The right driven wheel of a ward robot hangs on this trailing arm; a mirrored arm serves the left. Datum: floor under the middle of the axle; x backward, y right, z up (mm).
- Pivot along y at x −82, z 77: flanged bushes of 8 mm for a 6 mm pin, at both sides of a bracket between y 130 and 176.
- Axle line: x 0, z 95.
- Gearmotor, 36 mm, face at y 126: pilot 22, four M3 on a circle of 28.
- Bearing housing, seat at y 180: spigot 36, flange 56, four M4 on a circle of 46.
- Spring, 24 mm outside, 29 N, seat at (56, 153), z 125; a 9.5 mm post passes through. On the post a buffer, 18 mm across, starts at z 129.
- Bumper top: (56, 127), z 69.
- Travel: 5° down, 1.55° up.
- Tyre at y 212: up to 105 N. Motor peak 5 N m.
- 2,000 a year.

Motor and wheel bearing need two parallel walls 54 mm apart, and the spring needs a seat above. A channel open downward gives all three from one blank of 2.66 mm steel, laser-cut and bent. The left arm uses the same blank, bent the other way.

The tyre stands 59 mm outside the arm's middle, so it twists the channel with 105 × 0.059 = 6.2 N m. With a bush in each wall, about 51 mm apart, each takes 120 N from the twist. Lift and push bring the worse one to about 170 N, or some 8 MPa. The bush seats are reamed after bending, so that they line up.

The web has a slot of 16.5 x 11.5 mm. The post passes it as the arm swings, but the 18 mm buffer doesn't, and so limits the rise. The inner wall's lower edge slopes 5°, so that it lies flat on the bumper at full droop. The outer wall reaches lower, because the housing's lower screws need steel round them. The arm is zinc-plated.

The model, in FreeCAD:

```python
"""Right swing arm. The same blank, bent the other way."""

import math
import FreeCAD as App
import Part
from FreeCAD import Vector

SMALL, MEDIUM, LARGE = 2.2, 2.9, 3.5
CLEAR = {SMALL: 2.5, MEDIUM: 3.2, 3: 3.4, LARGE: 3.9, 4: 4.5, 5: 5.5}
THICK = 2.66
BASE_Z = 63
FLOOR = BASE_Z + THICK
WHEEL_R = 95
AXLE_Z = WHEEL_R
DRIVE_IN = 126
DRIVE_OUT = 180
DRIVE_TOP = 125
ARM_WEB = -44
ARM_TAIL = 70
ARM_DROOP = 5
ARM_MID, ARM_HALF = (DRIVE_IN + DRIVE_OUT) / 2, (DRIVE_OUT - DRIVE_IN) / 2
PIVOT_X = -82
PIVOT_Z = 77
PIVOT_EAR = 9
BUSH_D = 8
SPRING_X = 56
BUMPER = (12.7, 3.5)
SPRING_SLOT = (16.5, 11.5)
MOTOR_PCD = 28
MOTOR_PILOT = 22
HOUSING_D = 36
HOUSING_FLANGE = 56
HOUSING_PCD = 46


def tan(degrees):
    return math.tan(math.radians(degrees))


def polar(r, degrees):
    return r * math.cos(math.radians(degrees)), r * math.sin(math.radians(degrees))


def elbow(start, end, flat, leg, t):
    """A square bend of inner radius t on the outer corner from start to end; flat and leg point along its two sheets."""
    centre = start + (flat + leg) * (2 * t)
    middle = (flat + leg).normalize()
    inner, outer = [Part.Arc(centre - leg * r, centre - middle * r, centre - flat * r).toShape() for r in (t, 2 * t)]
    section = Part.Wire([inner,
                         Part.makeLine(centre - flat * t, centre - flat * (2 * t)),
                         outer,
                         Part.makeLine(centre - leg * (2 * t), centre - leg * t)])
    return Part.Face(section).extrude(end - start)


def leaf(points, y, depth, r=4):
    """A flange, from y through depth: square at its first and last corner, where it leaves the bend, and rounded at the others."""
    outline = Part.makePolygon([Vector(x, y, z) for x, z in [*points, points[0]]])
    plate = Part.Face(outline).extrude(Vector(0, depth, 0))
    corners = [Vector(x, y + depth / 2, z) for x, z in points[1:-1]]
    return plate.makeFillet(r, [e for e in plate.Edges if any((e.CenterOfMass - c).Length < 0.01 for c in corners)])


DOWN = Vector(0, 0, -1)


def holes(y, way, *patterns):
    """Cutters for the round holes of a flange; a pattern is (diameter, places)."""
    return [Part.makeCylinder(d / 2, THICK, Vector(x, y, z), Vector(0, -way, 0)) for d, places in patterns for x, z in places]


def slot(length, width, centre, depth):
    """A slot along x, of the given overall length, from centre down through depth."""
    r, half = width / 2, (length - width) / 2
    a, b = centre + Vector(-half, -r, 0), centre + Vector(half, -r, 0)
    c, d = centre + Vector(half, r, 0), centre + Vector(-half, r, 0)
    outline = Part.Wire([Part.makeLine(a, b),
                         Part.Arc(b, centre + Vector(half + r, 0, 0), c).toShape(),
                         Part.makeLine(c, d),
                         Part.Arc(d, centre - Vector(half + r, 0, 0), a).toShape()])
    return Part.Face(outline).extrude(DOWN * depth)


MOTOR_SCREWS = [polar(MOTOR_PCD / 2, 45 + 90 * k) for k in range(4)]
HOUSING_SCREWS = [polar(HOUSING_PCD / 2, 45 + 90 * k) for k in range(4)]


def arm_sole(x):
    """Height of the inner wall's lower edge, which lies flat on the bumper at the end of the droop."""
    return PIVOT_Z - (PIVOT_Z - FLOOR - BUMPER[1]) / polar(1, ARM_DROOP)[0] + (x - PIVOT_X) * tan(ARM_DROOP)


def make_swing_arm():
    """A channel, open downward: the motor on its inner wall, the bearing housing on its outer one, and the spring on its web."""
    t, knee, tip = THICK, DRIVE_TOP - 2 * THICK, PIVOT_X - PIVOT_EAR
    nose, tail = [(ARM_WEB, knee), (tip, PIVOT_Z + PIVOT_EAR), (tip, arm_sole(tip))], [(ARM_TAIL, arm_sole(ARM_TAIL)), (ARM_TAIL, knee)]
    walls = [(DRIVE_IN, 1, nose + tail, MOTOR_PILOT + 0.2, CLEAR[3], MOTOR_SCREWS),
             (DRIVE_OUT, -1, [*nose, (HOUSING_FLANGE / 2, arm_sole(tip)), *tail], HOUSING_D + 0.3, CLEAR[4], HOUSING_SCREWS)]
    width = 2 * ARM_HALF - 4 * t
    web = Part.makeBox(ARM_TAIL - ARM_WEB, width, t, Vector(ARM_WEB, -ARM_MID - width / 2, DRIVE_TOP - t))
    web = web.cut(slot(*SPRING_SLOT, Vector(SPRING_X - 1, -ARM_MID, DRIVE_TOP), t))
    parts = []
    for d, way, points, centre, screw, screws in walls:
        parts.append(elbow(Vector(ARM_WEB, -d, DRIVE_TOP), Vector(ARM_TAIL, -d, DRIVE_TOP), Vector(0, -way, 0), DOWN, t))
        wall = leaf(points, -d, -way * t)
        parts.append(wall.cut(holes(-d, way, (BUSH_D, [(PIVOT_X, PIVOT_Z)]), (centre, [(0, AXLE_Z)]),
                                    (screw, [(x, AXLE_Z + z) for x, z in screws]))))
    return web.multiFuse(parts).removeSplitter()


left = make_swing_arm()

result = left.mirror(Vector(0, 0, 0), Vector(0, 1, 0))
Part.show(result)
```
